Design the fixed half of a skateboard truck. Datum: the centre of the four-screw pattern (41.3 mm across, 54 mm along) on the face toward the deck. The steering axis slopes at 50 degrees, rising toward the board's end. It crosses the kingpin 6 mm endward of the datum and 51 mm below it.

The kingpin stands square to the axis. It is 69.85 mm long, with a 9.525 mm shank, a knurled neck (9.6 mm, 8 mm long) and a 14.29 mm hexagon head. It must not turn, and must reach 33 mm below the axis. A 28 mm washer seats square to it, 20.3 mm above the axis. A plastic cup, 17.4 mm across, 11 mm deep plus a 118 degree point, is pressed in along the axis, its mouth 41 mm from the kingpin.

M5 lock nuts tighten from below. Landings bring 4 kN. Outdoor use; 400 a year; must be light.

Two sloping seats have to be held rigidly under a flat flange. At 400 a year that is a sand casting, in A356 aluminium treated to T6, with only the working faces machined.

The flange is 58 x 94 mm and 6.3 mm thick, spot-faced to 4.8 mm under the nuts. Below it a single rib, 25 mm wide at the top, is notched into a tower for the kingpin and a boss for the cup. With 2 degrees of draft it leaves the sand in one pull. A hollow from the deck side, 11 mm deep, thins the tower's heavy root.

The kingpin's hole is reamed to 9.55 mm, which passes the shank and grips the knurl. Its head seats 35.5 mm above the axis in a 14.5 mm slot, whose flats stop it turning, and 34.3 mm of pin remains below the axis. The cup's socket is 17 mm, so the cup goes in 0.4 mm tight.

The model, in FreeCAD:

```python
"""Baseplate."""

from math import radians, sin, tan

import FreeCAD as App
import Part
from FreeCAD import Vector

PATTERN, SCREW_HOLE = (41.3, 54), 5.3  # standard four-hole truck pattern
STEER_ANGLE, SEAT_Y, SEAT_DROP = 50, 6, 51  # slope of the steering axis, and where it crosses the kingpin
PIVOT_REACH = 52
DRAFT, CAST_R = 2, 3
FLANGE_W, FLANGE_ENDS, FLANGE_T, FLANGE_R = 58, (-38, 56), 6.3, 8
TOWER_W, TOWER_BACK, TOWER_KNEE, TOWER_PEAK, TOWER_NOSE, PIVOT_BOSS = 25, -33, (-30.5, -36), 15, 51, 13
HOLLOW_L, HOLLOW_W, HOLLOW_DEPTH, HOLLOW_Y = 28, 14, 11, -7
NUT_SPOT_D, WASHER_SPOT, SPOT_DEPTH = 13.5, 30, 1.5
KINGPIN_HOLE = 9.55  # reamed: it passes the kingpin's shank and grips its knurled neck
HEAD_SEAT, HEAD_SLOT, HEAD_SLOT_R = 35.5, (14.5, 17.5), 5  # holds a 9/16 inch hexagon from turning
SOCKET_D, DRILL_POINT = 17, 118
SEAT_T = 6
CUP_DEPTH = 11
BUSH_H = 16
BUSH_SQUEEZE = 1.2
WASHER_T = 2.5
KINGPIN_L = 69.85
CUP_MOUTH = PIVOT_REACH - CUP_DEPTH
WASHER_SEAT = SEAT_T / 2 + BUSH_H - BUSH_SQUEEZE + WASHER_T
# where the steering axis crosses the kingpin: y along the axis to the cup, z up the kingpin
STEER = App.Placement(Vector(0, SEAT_Y, -SEAT_DROP), App.Rotation(Vector(1, 0, 0), STEER_ANGLE))


def rounded(corners):
    """The wire around corners (point, radius)."""
    bends = []
    for i, (point, radius) in enumerate(corners):
        before = (corners[i - 1][0] - point).normalize()
        after = (corners[(i + 1) % len(corners)][0] - point).normalize()
        half = before.getAngle(after) / 2
        reach = radius / tan(half)
        middle = point + (before + after).normalize() * (radius / sin(half) - radius)
        bends.append((point + before * reach, middle, point + after * reach))
    edges = []
    for i, (start, middle, end) in enumerate(bends):
        edges.append(Part.LineSegment(bends[i - 1][2], start).toShape())
        if corners[i][1]:
            edges.append(Part.Arc(start, middle, end).toShape())
    return Part.Wire(edges)


def rounded_rectangle(width, height, radius, z=0):
    x, y = width / 2, height / 2
    return rounded([(Vector(*corner, z), radius) for corner in [(-x, -y), (x, -y), (x, y), (-x, y)]])


def slot(length, width, z):
    """A wire with round ends, long in y."""
    r = width / 2
    y = length / 2 - r
    return Part.Wire([
        Part.LineSegment(Vector(r, -y, z), Vector(r, y, z)).toShape(),
        Part.Arc(Vector(r, y, z), Vector(0, y + r, z), Vector(-r, y, z)).toShape(),
        Part.LineSegment(Vector(-r, y, z), Vector(-r, -y, z)).toShape(),
        Part.Arc(Vector(-r, -y, z), Vector(0, -y - r, z), Vector(r, -y, z)).toShape(),
    ])


def side_view(y, z):
    """Where a point of the steering plane lies on the baseplate, seen from the side."""
    return STEER.multVec(Vector(0, y, z))


def flange_underside(casting):
    level = [f for f in casting.Faces if isinstance(f.Surface, Part.Plane) and abs(f.Surface.Axis.z) > 0.999999]
    return min(level, key=lambda face: face.CenterOfMass.z)


def baseplate_casting():
    """A flange with one drafted rib, notched into a tower for the kingpin and a boss for the pivot."""
    seat = WASHER_SEAT - SPOT_DEPTH
    profile = rounded([
        (Vector(0, TOWER_BACK, 0), 0),
        (Vector(0, *TOWER_KNEE), 15),
        (side_view(-TOWER_PEAK, seat), 5),
        (side_view(CUP_MOUTH, seat), 7),
        (side_view(CUP_MOUTH, -PIVOT_BOSS), 4),
        (side_view(PIVOT_REACH, -PIVOT_BOSS), 10),
        (Vector(0, TOWER_NOSE, 0), 0),
    ])

    top, depth, end = TOWER_W / 2, 2 * SEAT_DROP, -1.5 * TOWER_NOSE
    bottom = top - depth * tan(radians(DRAFT))
    section = Part.makePolygon([
        Vector(-top, end, 0),
        Vector(top, end, 0),
        Vector(bottom, end, -depth),
        Vector(-bottom, end, -depth),
        Vector(-top, end, 0),
    ])
    rib = Part.Face(section).extrude(Vector(0, 3 * TOWER_NOSE, 0))

    tower = Part.Face(profile).translated(Vector(-TOWER_W, 0, 0)).extrude(Vector(2 * TOWER_W, 0, 0))
    tower = tower.common(rib)
    sides = [e for e in tower.Edges if abs(e.CenterOfMass.x) > 1 and e.CenterOfMass.z < -1]
    tower = tower.makeFillet(CAST_R, sides)

    length = FLANGE_ENDS[1] - FLANGE_ENDS[0]
    inset = FLANGE_T * tan(radians(DRAFT))
    flange = Part.makeLoft([
        rounded_rectangle(FLANGE_W, length, FLANGE_R),
        rounded_rectangle(FLANGE_W - 2 * inset, length - 2 * inset, FLANGE_R - inset, -FLANGE_T),
    ], True, True)
    flange = flange.translated(Vector(0, sum(FLANGE_ENDS) / 2, 0))

    casting = tower.fuse(flange).removeSplitter()
    underside = flange_underside(casting)
    inner = [wire for wire in underside.Wires if not wire.isSame(underside.OuterWire)]
    casting = casting.makeFillet(CAST_R, inner[0].Edges)
    return casting.makeFillet(CAST_R / 2, flange_underside(casting).OuterWire.Edges)


def baseplate_hollow():
    inset = HOLLOW_DEPTH * tan(radians(3 * DRAFT))
    hollow = Part.makeLoft([
        slot(HOLLOW_L, HOLLOW_W, 0),
        slot(HOLLOW_L - 2 * inset, HOLLOW_W - 2 * inset, -HOLLOW_DEPTH),
    ], True, True)
    floor = min(hollow.Faces, key=lambda face: face.CenterOfMass.z)
    return hollow.makeFillet(CAST_R, floor.Edges).translated(Vector(0, HOLLOW_Y, 0))


def drilled_shape(d):
    """A round of the cup's depth that ends in a drill's point."""
    point = SOCKET_D / 2 / tan(radians(DRILL_POINT / 2))
    section = Part.makePolygon([
        Vector(0, CUP_MOUTH, 0),
        Vector(d / 2, CUP_MOUTH, 0),
        Vector(d / 2, PIVOT_REACH, 0),
        Vector(0, PIVOT_REACH + point, 0),
        Vector(0, CUP_MOUTH, 0),
    ])
    shape = Part.Face(section).revolve(Vector(0, 0, 0), Vector(0, 1, 0), 360)
    shape.Placement = STEER
    return shape


def pattern_rounds(d, z):
    """Rounds at the four screws, from z down by the flange's thickness."""
    return [
        Part.makeCylinder(d / 2, FLANGE_T, Vector(x * PATTERN[0] / 2, y * PATTERN[1] / 2, z - FLANGE_T))
        for x in (-1, 1)
        for y in (-1, 1)
    ]


screw_holes = pattern_rounds(SCREW_HOLE, 0)
nut_spots = pattern_rounds(NUT_SPOT_D, SPOT_DEPTH - FLANGE_T)

washer_spot = Part.makeBox(
    WASHER_SPOT, WASHER_SPOT, BUSH_H, Vector(-WASHER_SPOT / 2, -WASHER_SPOT / 2, WASHER_SEAT - BUSH_H)
)
washer_spot.Placement = STEER
kingpin_hole = Part.makeCylinder(KINGPIN_HOLE / 2, HEAD_SEAT - WASHER_SEAT, Vector(0, 0, WASHER_SEAT))
kingpin_hole.Placement = STEER
head_slot = Part.Face(rounded_rectangle(*HEAD_SLOT, HEAD_SLOT_R, HEAD_SEAT)).extrude(Vector(0, 0, KINGPIN_L))
head_slot.Placement = STEER

result = baseplate_casting()
for tool in [
    baseplate_hollow(),
    drilled_shape(SOCKET_D),
    *screw_holes,
    *nut_spots,
    washer_spot,
    kingpin_hole,
    head_slot,
]:
    result = result.cut(tool)
result = result.removeSplitter()
Part.show(result)
```
